When a breaker trips, a lever's 6 pin moves rearward and must pull a latch's arm up to 10 rearward with it; a push button can also move that arm rearward alone, and must not drag the lever along. Taking the front of two guide studs as datum, the second stands 126 behind it; both are 7.95 in diameter, with 2.48 between shoulder and clip. The pin rests 165 behind and 43 below, and the arm, 6 long and 6.5 high, has its front face 51.3 ahead and its underside 1.5 below. The pull is about 90 N, within milliseconds, and 400 are made a year.

Everything lies in one plane, so a flat strip can do the job. The studs leave 2.48, and 2.28 sheet runs between them with 0.1 on each side.

Two slots, 8.1 wide, give 11 of travel. At the rear the strip turns down into a hook behind the lever's pin. The pin can push it rearward but cannot pull it, so the link never holds the lever back. At the front a window, 20.4 long and 15 high, takes the latch's arm. Its front edge lies just ahead of the arm and pulls it, while the free length behind lets the button move the arm alone.

The strip is 17 high. The weakest place is the hook's root, 10.5 wide and 34.5 above the pin: 90 × 34.5 / (2.28 × 10.5² / 6) = 74 MPa, so S235 will do. It is laser-cut, tumbled so that the slots run smoothly, and zinc-plated.

The part in FreeCAD (millimetres):

```python
"""Trip link."""

import math
import FreeCAD as App
import Part
from FreeCAD import Vector


def turned(point, angle, about=(0, 0)):
    """A point given from a pivot, turned about it."""
    c, s = math.cos(math.radians(angle)), math.sin(math.radians(angle))
    return (about[0] + point[0] * c - point[1] * s, about[1] + point[0] * s + point[1] * c)


def polar(radius, angle, about=(0, 0)):
    return turned((radius, 0), angle, about)


def span(size, middle=0):
    return (middle - size / 2, middle + size / 2)


def heading(a, b):
    return math.degrees(math.atan2(b[1] - a[1], b[0] - a[0]))


GA13 = 2.28
RUN = 0.05
LATCH = (-418, 406)
LATCH_HUB_R = 9.3
PADDLE_FACE = LATCH[0] - LATCH_HUB_R
PADDLE_WINDOW = ((-429, -407), (368, 383))
TRIP_SHAFT, TRIP_LEVER_L = (-211, 309), 24
TRIP_END = polar(TRIP_LEVER_L, 90, TRIP_SHAFT)
TRIP_LINK_TRAVEL = 11
LINK_STUDS = [(y, 376) for y in (-376, -250)]
LINK_STUD_D = 8
POST_D = 6


def yz(x, at=(0, 0, 0)):
    return App.Placement(Vector(x - at[0], -at[1], -at[2]), App.Rotation(Vector(1, 1, 1), 120))


def outline(plane, points):
    """A closed outline; a point's third value is the radius of that corner."""
    if sum(a[0] * b[1] - a[1] * b[0] for a, b in zip(points, [*points[1:], points[0]])) < 0:
        points = points[::-1]
    corners = []
    for before, here, after in zip([points[-1], *points], points, [*points[1:], points[0]]):
        p = Vector(here[0], here[1], 0)
        if len(here) < 3 or not here[2]:
            corners.append([p])
            continue
        a = (Vector(before[0], before[1], 0) - p).normalize()
        b = (Vector(after[0], after[1], 0) - p).normalize()
        half = math.acos(a.dot(b)) / 2
        leg = here[2] / math.tan(half)
        middle = (a + b).normalize() * (here[2] / math.sin(half) - here[2])
        corners.append([p + a * leg, p + middle, p + b * leg])
    edges = []
    for here, after in zip(corners, [*corners[1:], corners[0]]):
        if len(here) == 3:
            edges.append(Part.Arc(*here).toShape())
        if (after[0] - here[-1]).Length > 1e-6:
            edges.append(Part.LineSegment(here[-1], after[0]).toShape())
    return Part.Face(Part.Wire(edges)).transformed(plane.toMatrix())


def oblong(plane, u, v, radius=0):
    return outline(plane, [(u[0], v[0], radius), (u[1], v[0], radius), (u[1], v[1], radius), (u[0], v[1], radius)])


def link(plane, a, a_radius, b, b_radius):
    """Two round ends joined by their tangents."""
    way, spread = heading(a, b), math.degrees(math.acos((a_radius - b_radius) / math.dist(a, b)))
    first = [Vector(*polar(a_radius, way + t, a), 0) for t in (spread, 180, -spread)]
    second = [Vector(*polar(b_radius, way + t, b), 0) for t in (-spread, 0, spread)]
    edges = [Part.Arc(*first), Part.LineSegment(first[2], second[0]),
             Part.Arc(*second), Part.LineSegment(second[2], first[0])]
    return Part.Face(Part.Wire([e.toShape() for e in edges])).transformed(plane.toMatrix())


side, (low, high), hook = yz(0, (0, *LINK_STUDS[0])), span(17, LINK_STUDS[0][1]), TRIP_END[0] + POST_D / 2 + 0.1
through = Vector(GA13, 0, 0)

trip = outline(side, [(-440, low - 5, 4), (-404, low - 5, 4), (-399, low, 4), (hook, low, 4), (hook, TRIP_END[1] - 7, 1), (hook + 9, TRIP_END[1] - 7, 3),
                      (hook + 11, high - 4, 8), (hook - 26, high, 20), (-399, high, 4), (-404, high + 4, 4), (-440, high + 4, 4)]).extrude(through)
trip = trip.cut(oblong(side, (PADDLE_FACE - 0.1, PADDLE_WINDOW[0][1]), PADDLE_WINDOW[1], 1).extrude(through))
for y, z in LINK_STUDS:
    slot = link(side, (y - TRIP_LINK_TRAVEL, z), LINK_STUD_D / 2 + RUN, (y, z), LINK_STUD_D / 2 + RUN)
    trip = trip.cut(slot.extrude(through))

result = trip
Part.show(result)
```
